This crank drives a robot's forearm through a link. Datum: shoulder axis and arm's middle plane; crank level, pointing rearward.

The gearbox output faces us 122 mm to the far side: a 130 mm recess and twelve M16 threads, 30 deep, on a 200 mm circle. Screws enter from the near side, over a steel ring 236 mm across and 8 thick. A 12 mm diamond pin stands 12 mm out of the output face, 95 mm above the axis.

The link's pin is 380 mm rearward. The link's hub, 72 mm wide, is centred on the plane. The pin is 50 mm thick on the far side and 40 from the hub's bearings on, with a 50 mm sleeve over its near end, an 80 mm flange on the far side (four M6 on 66 mm) and a 62 mm washer and nut on the near side.

A stop buffer that strikes upward goes on the far side, 172 mm from the axis, 16° below the crank's line. Its steel base, 56 x 38 x 14 mm, stands on a 56 x 14 side and is held by two M6 screws 32 mm apart. At the other end of the travel, with the pin 22° below level, the crank's underside meets a buffer on the frame. A 16 mm pin through the frame's far cheek, 170 mm rearward of the axis and 80 below it, finds the crank's zero.

The pin carries 12 kN held and 55 kN at the drive's 7,800 N m peak. Room: 155 mm to the far side, but 140 in front of the gearbox's case, which is 284 mm across; 74 to the near. Spray; 150 a year.

The output face is 122 mm off the link's plane, so the crank must step sideways as well as reach 380 mm, and its root is both bent and twisted. I cast it in ductile iron in sand: one tough piece with generous blends, machined only at its fits, faces and holes.

The hub is a dish, open to the near side, so a straight driver reaches all twelve screws. Its floor is 22 mm thick; with the 8 mm ring, M16 x 55 screws enter the gearbox by 25 mm. At about 80 kN each and 0.15 friction they hold 14 kN m. The arm runs into the dish's rim with R50, and the dish's floor has R10. The ring's seat is cut 3 mm deeper, at the root that bends, where a sharp corner could start a crack. So the seat is 246 mm across with R4 in its corner, which leaves 238 flat for the ring's square edge.

A fork holds the pin at both ends. Its 80 mm gap leaves 4 mm each side of the link's hub. A 76 mm counterbore, 15 deep, sinks the nut.

A cast wedge behind the buffer takes the blow, so that its screws only locate it. It stands 0.5 mm behind the base, and 1.3 at its top because of the draft, while M6 screws in 6.6 mm holes have only 0.3 mm of play: with the gap empty, they would be struck first. So the gap is filled with steel-filled epoxy when the base is screwed on, and the base is waxed, so that a worn buffer still comes off. The arm is hollowed from inside the fork to save weight.

CAD program (CadQuery, mm):

```python
"""Crank, from the shoulder axis and the arm's middle plane: X forward, Y up, Z to the near side."""

import math
import cadquery as cq

CRANK = 380
DRAFT = 1.2
PILOT_FIT = 0.06  # play of the pilot in the gearbox's recess, off the pilot, H7/g6
LEAD_IN = 0.8
SEAT = 50  # under the seal's lip
FORK = (40, 70)  # the fork's inner faces and its far outer one, from the middle
NUT_ROOM = (76, 53)  # counterbore in a fork's near lug: diameter, floor
PIN_CIRCLE = 66
OUTPUT_FACE = 122
OUTPUT_R = 136
OUTPUT_PILOT = (130, 5)
OUTPUT_CIRCLE = 200
OUTPUT_DOWEL, OUTPUT_PIN = (0, 95), 12  # a diamond pin clocks the crank on the carrier: its head
ZERO_PIN = ((-170, -80), 16)  # a pin through the far cheek finds the crank's zero
CRANK_BUFFER = 196
BUFFER, BUFFER_BASE, BUFFER_HOLES = (56, 38, 36), 14, 32  # polyurethane on a steel base, which takes the screws
BUFFER_R, BUFFER_GAP = 172, 0.5  # the gap is to the wedge that backs it


class Round(tuple):
    """A circle (x, y, r) that an outline runs about."""


def outline(*nodes):
    """A sketch through nodes, anticlockwise: a corner (x, y) or (x, y, radius), or a Round that the outline runs about."""
    count, runs, edges = len(nodes), [], []
    wrap = [n[2] if isinstance(n, Round) else 0 for n in nodes]
    for k in range(count):
        a, b = cq.Vector(*nodes[k][:2]), cq.Vector(*nodes[(k + 1) % count][:2])
        ra, rb = wrap[k], wrap[(k + 1) % count]
        heading = math.atan2(b.y - a.y, b.x - a.x) + math.asin((ra - rb) / (b - a).Length)
        way = cq.Vector(math.cos(heading), math.sin(heading))
        out = cq.Vector(way.y, -way.x)
        runs.append([a + out * ra, b + out * rb, way])
    for k, node in enumerate(nodes):
        if not wrap[k] and len(node) > 2:
            back = node[2] * math.tan(runs[k - 1][2].getAngle(runs[k][2]) / 2)
            runs[k - 1][1] -= runs[k - 1][2] * back
            runs[k][0] += runs[k][2] * back
    for before, run in zip(runs[-1:] + runs, runs):
        if (before[1] - run[0]).Length > 1e-6:
            edges.append(cq.Edge.makeTangentArc(before[1], before[2], run[0]))
        edges.append(cq.Edge.makeLine(run[0], run[1]))
    return cq.Sketch().face(cq.Wire.assembleEdges(edges))


def disc(r, at=(0, 0)):
    return cq.Sketch().push([at]).circle(r)


def pad(sketch, z0, z1, edge=0, draft=DRAFT):
    """A drafted prism, full size at z0; edge rounds its far end."""
    solid = cq.Workplane("XY").placeSketch(sketch).extrude(abs(z1 - z0), taper=draft)
    if edge:
        solid = solid.faces(">Z").edges().fillet(edge)
    return (solid if z1 > z0 else solid.mirror("XY")).translate((0, 0, z0))


def slab(sketch, low, parting, high, edge=0):
    """Drafted both ways from a parting."""
    return pad(sketch, parting, high, edge).union(pad(sketch, parting, low, edge))


def upright(sketch, y0, y1):
    """A plan, drawn in X and Z, raised along Y."""
    return cq.Workplane("XZ", origin=(0, y1, 0)).placeSketch(sketch).extrude(y1 - y0)


def polar(r, angle, at=(0, 0)):
    return at[0] + r * math.cos(math.radians(angle)), at[1] + r * math.sin(math.radians(angle))


def ring(d, count, first=0, at=(0, 0)):
    return [polar(d / 2, first + 360 * k / count, at) for k in range(count)]


def turned(*profile):
    """A solid of revolution about Z from (diameter, z) points."""
    return cq.Workplane("XZ").polyline([(d / 2, z) for d, z in profile]).close().revolve(360, (0, 0, 0), (0, 1, 0))


COARSE = {6: 1.0}


def blind(points, d, face, depth, tapped=True):
    """Cutters for blind holes up from the face at z = face. A tapped one is drilled two pitches deeper."""
    core, more = (d - COARSE[d], 2 * COARSE[d]) if tapped else (d - 0.2, 0.6)
    end = face + depth + more
    tool = turned((0, face - 1), (d, face - 1), (d, face + depth), (core, face + depth), (core, end), (0, end + 0.3 * core)).val()
    return cq.Workplane("XY").pushPoints(points).eachpoint(lambda at: tool.moved(at))


CRANK_RIM, CRANK_FLOOR, CRANK_PARTING, CRANK_FACE, CRANK_BACK = -62, -100, -66, 68, -112
CRANK_WEDGE = CRANK_BACK - BUFFER[1]  # top of the wedge behind its buffer
CRANK_NECK, CUP_FILLET, PAD_SLOPE = 50, 10, 8  # blends at the arm's root: into the rim, into the cup's floor, and up to the output pad
CLAMP_RING = 236
SEAT_FILLET = 4  # in the corner of the ring's seat, and clear of the ring's square edge

pin = (-CRANK, 0)
# the crank's buffer, between base and block: X along its base, Y the way it strikes
place = cq.Location((*polar(BUFFER_R, CRANK_BUFFER), 0), (0, 0, 1), CRANK_BUFFER - 180)


def crank_skin():
    crank = slab(
        outline(Round((*pin, 62)), (-300, -92, 120), (-60, -126, 10), (-110, 92, 10), (-170, -4, CRANK_NECK), (-220, 4, 150)),
        -130, CRANK_PARTING, 80,
    )
    crank = crank.intersect(upright(
        outline(
            (-460, -FORK[1] + 3), (-322, -FORK[1] + 3, 60), (-215, CRANK_BACK, 60), (0, CRANK_BACK),
            (0, CRANK_RIM - 0.5), (-162, CRANK_RIM - 0.5, 20), (-232, 65, 50), (-460, 65),
        ),
        -200, 200,
    ))
    # the upper edges round the drafted flank
    crank = (
        crank.edges("not |Y")
        .filter(lambda e: min(e.startPoint().z, e.endPoint().z) > CRANK_PARTING + 1)
        .fillet(3)
    )
    crank = crank.union(slab(disc(149), CRANK_BACK + 0.5, CRANK_PARTING, CRANK_RIM, edge=1.5))

    # With steel-filled epoxy in the gap before it, the wedge takes the buffer's blow, so that the screws only keep it in place
    wedge = cq.Sketch().rect(BUFFER[0], 32).vertices().fillet(4)
    wedge = wedge.moved(place * cq.Location((-2, -BUFFER_BASE - BUFFER_GAP - 16, 0)))
    crank = crank.union(pad(wedge, CRANK_BACK + 2, CRANK_WEDGE, edge=3))

    # The face and pilot that a reducer's carrier is screwed to
    d, end = OUTPUT_PILOT[0] - PILOT_FIT, -OUTPUT_FACE - OUTPUT_PILOT[1]
    crank = crank.union(pad(disc(OUTPUT_R), 12 - OUTPUT_FACE, -OUTPUT_FACE))
    crank = crank.union(turned((0, -OUTPUT_FACE), (d, -OUTPUT_FACE), (d, end + LEAD_IN), (d - 2 * LEAD_IN, end), (0, end)))
    crank = crank.union(pad(disc(OUTPUT_R + PAD_SLOPE), CRANK_BACK + 2, 3 - OUTPUT_FACE, draft=45))

    crank = crank.union(pad(disc(52, pin), 60, CRANK_FACE))
    crank = crank.union(pad(disc(48, pin), CRANK_PARTING + 2, -FORK[1]))
    return crank.cut(pad(disc(131), CRANK_RIM + 1, CRANK_FLOOR + 3, edge=CUP_FILLET))


def crank_core():
    core = (
        cq.Workplane("XY", origin=(0, 0, -FORK[0]))
        .placeSketch(outline((-470, -120), (-336, -120), (-306, -20, 60), (-236, 30, 60), (-236, 100), (-470, 100)))
        .extrude(2 * FORK[0])
        .faces("|Z").edges().fillet(6)
    )
    hollow = upright(
        outline((-345, -34, 10), (-306, -40, 40), (-196, -92, 12), (-180, -72, 12), (-240, 34, 12), (-345, 34, 10)),
        -74, -18,
    )
    return core.union(hollow.faces("|Y").edges().fillet(6))


crank = crank_skin().cut(crank_core())

# seat of the clamp ring
crank = crank.cut(
    cq.Workplane("XY", origin=(0, 0, CRANK_FLOOR))
    .circle(CLAMP_RING / 2 + 1 + SEAT_FILLET)
    .extrude(CRANK_RIM - CRANK_FLOOR)
    .faces("<Z").edges().fillet(SEAT_FILLET)
)

# output screws, dowel and zero pin
crank = crank.cut(
    cq.Workplane("XY", origin=(0, 0, -OUTPUT_FACE - 1))
    .pushPoints(ring(OUTPUT_CIRCLE, 12, 15))
    .circle(17.5 / 2)
    .extrude(CRANK_FLOOR + OUTPUT_FACE + 2)
)
crank = crank.cut(blind([OUTPUT_DOWEL], OUTPUT_PIN, -OUTPUT_FACE, 14, tapped=False))
crank = crank.cut(blind([ZERO_PIN[0]], ZERO_PIN[1], CRANK_WEDGE, 20, tapped=False))

# buffer screws
buffer_screws = [
    (place * cq.Location((x * BUFFER_HOLES / 2, -BUFFER_BASE / 2, 0))).toTuple()[0][:2] for x in (-1, 1)
]
crank = crank.cut(blind(buffer_screws, 6, CRANK_BACK, 14))

# fork bores, with a lead-in at each mouth
seat, (room, floor) = SEAT, NUT_ROOM
crank = crank.cut(
    turned(
        (0, -FORK[1] - LEAD_IN),
        (seat + 4 * LEAD_IN, -FORK[1] - LEAD_IN),
        (seat, -FORK[1] + LEAD_IN),
        (seat, floor - LEAD_IN),
        (seat + 2 * LEAD_IN, floor),
        (room, floor),
        (room, CRANK_FACE - LEAD_IN),
        (room + 4 * LEAD_IN, CRANK_FACE + LEAD_IN),
        (0, CRANK_FACE + LEAD_IN),
    ).translate((*pin, 0))
)
crank = crank.cut(blind(ring(PIN_CIRCLE, 4, 45, pin), 6, -FORK[1], 14))

result = crank
```
